At each end of a delivery robot a bumper tube stands on two arms. This part joins the arms to the frame, and the bumper must come off for repair. Positions are from the centre line and the ground, on the frame's upright end plate.

- End plate: 5 mm steel, solid out to 72 mm between heights 104 and 140, with M8 threads at ±24 mm, 141 mm high.
- Arms: 20 mm square steel tube, welded on square at ±55 mm, 120 mm high.
- Keep clear: two suspension screw heads, 16 mm across and 7 mm high, at ±28 mm, 107 mm high.
- Load: 500 N straight back on one end of the bumper, which pulls the other arm forward with 780 N.
- Nothing below 95 mm.
- Eighty a year, for wet streets.

The pull of 780 N on one arm governs; the push on the other goes straight through into the end plate. The pull bends the part between arm and screw. At the weakest section, through the 9 mm screw hole, 780 x 31 / 102 mm³ gives about 236 MPa. So I take 6 mm S355. At 4 mm the same section would see over 500 MPa.

The outline is a bridge with two legs. The bridge, 26 mm high, holds both screws. Each leg is 30 mm wide, which leaves 5 mm on either side of the arm for its weld. The notch between the legs is 80 mm wide and reaches up to 128 mm, so it passes the suspension screw heads with 4 mm at the sides and 13 above.

A flat plate needs only laser cutting. It is small enough to tumble, and is coated with the welded bumper.

CAD program (CadQuery, mm):

```python
"""Bumper foot."""

import cadquery as cq

BUMPER_Z = 120
STAY, STAY_X, FOOT_T, FOOT_BOLT = 20, 55, 6, (24, 141)


def pair(x, y):
    return [(-x, y), (x, y)]


x, z = STAY_X + STAY / 2 + 5, BUMPER_Z - STAY / 2 - 5
right = [(40, 154), (x, 138), (x, z), (40, z), (40, 128)]
left = [(-u, v) for u, v in reversed(right)]

outline = (
    cq.Sketch()
    .polygon(right + left + right[:1])
    .vertices("not <Y")
    .fillet(6)
    .reset()
    .vertices("<Y exc (<X or >X)")
    .fillet(2)
    .reset()
    .vertices("<Y and (<X or >X)")
    .fillet(4)
    .reset()
)

foot = cq.Workplane("XZ").placeSketch(outline).extrude(FOOT_T)
bolts = cq.Workplane("XZ").pushPoints(pair(*FOOT_BOLT)).circle(9 / 2).extrude(FOOT_T)

result = foot.cut(bolts)
```
